A collimator has to stand well above the foot that clamps it, and this post joins the two. All heights are from the post's lower end.

- Below: a round socket, 35.2 mm bore and 9 mm deep, in an aluminium foot.
- Above: a horizontal aluminium cylinder, 38 mm outside, with its axis at 302 mm, crossing the post's axis.
- Behind, seen with the cylinder lying left to right: two plates held by four No. 2-56 screws on one vertical line, at 101, 149, 219 and 243 mm.
- A push of 10 N at the cylinder's axis may tilt it by 0.25 mrad at most.
- Mass no more than 350 g.
- Both joints are permanent and must not creep. Outdoors, -30 to +50 °C.
- 300 a year.

Stiffness for little mass calls for a tube, and the socket fits a stock size: 35 mm outside with a 4 mm wall, in 6061-T6. Its second moment is 47,600 mm⁴. Above the socket 293 mm is free, so 10 N tilts the top by 10 × 293² / (2 × 69,000 × 47,600) = 0.13 mrad. It weighs about 0.3 kg; steel would weigh nearly three times as much.

The tube is sawn to 293 mm and a saddle of 19 mm radius is milled across the top to hug the cylinder. Sawing it 9 mm short of the cylinder's axis leaves a flat land about 0.8 mm wide on each ear, where a full-height saddle would end in a sharp edge that melts away under the torch.

Both ends are welded. The four screw holes go right through the wall, so they also let hot air out of the closed tube during welding.

CAD program (CadQuery, mm):

```python
"""Column. Its lower end lies on z = 0, but the heights AXIS_Z, SOCKET_Z and those of the plates are from the foot's underside, 22 mm lower."""

import cadquery as cq

AXIS_Z = 324  # the cylinder's axis, above the foot's underside
SOCKET_Z = 22
COLUMN_D, COLUMN_WALL, EAR_DROP = 35, 4, 9
COLUMN_L = AXIS_Z - SOCKET_Z - EAR_DROP
ID_PLATE = (147, 56, 80, 0.5)
DATA_PLATE = (253, 32, 64, 0.5)
PLATE_MARGIN = 4
PLATE_SCREW_D = 2.18
PLATE_SCREW_Z = [z + side * (h / 2 - PLATE_MARGIN) for z, h, *_ in (ID_PLATE, DATA_PLATE) for side in (-1, 1)]
HEAD_D = 38

saddle = (
    cq.Workplane("YZ", origin=(0, 0, AXIS_Z - SOCKET_Z))
    .circle(HEAD_D / 2)
    .extrude(COLUMN_D, both=True)
)
plate_screws = (
    cq.Workplane("XZ", origin=(0, COLUMN_D / 2, -SOCKET_Z))
    .pushPoints([(0, z) for z in PLATE_SCREW_Z])
    .circle(PLATE_SCREW_D / 2)
    .extrude(2 * COLUMN_WALL)
)

column = (
    cq.Workplane("XY")
    .circle(COLUMN_D / 2)
    .circle(COLUMN_D / 2 - COLUMN_WALL)
    .extrude(COLUMN_L)
    .cut(saddle)
    .cut(plate_screws)
)

result = column
```
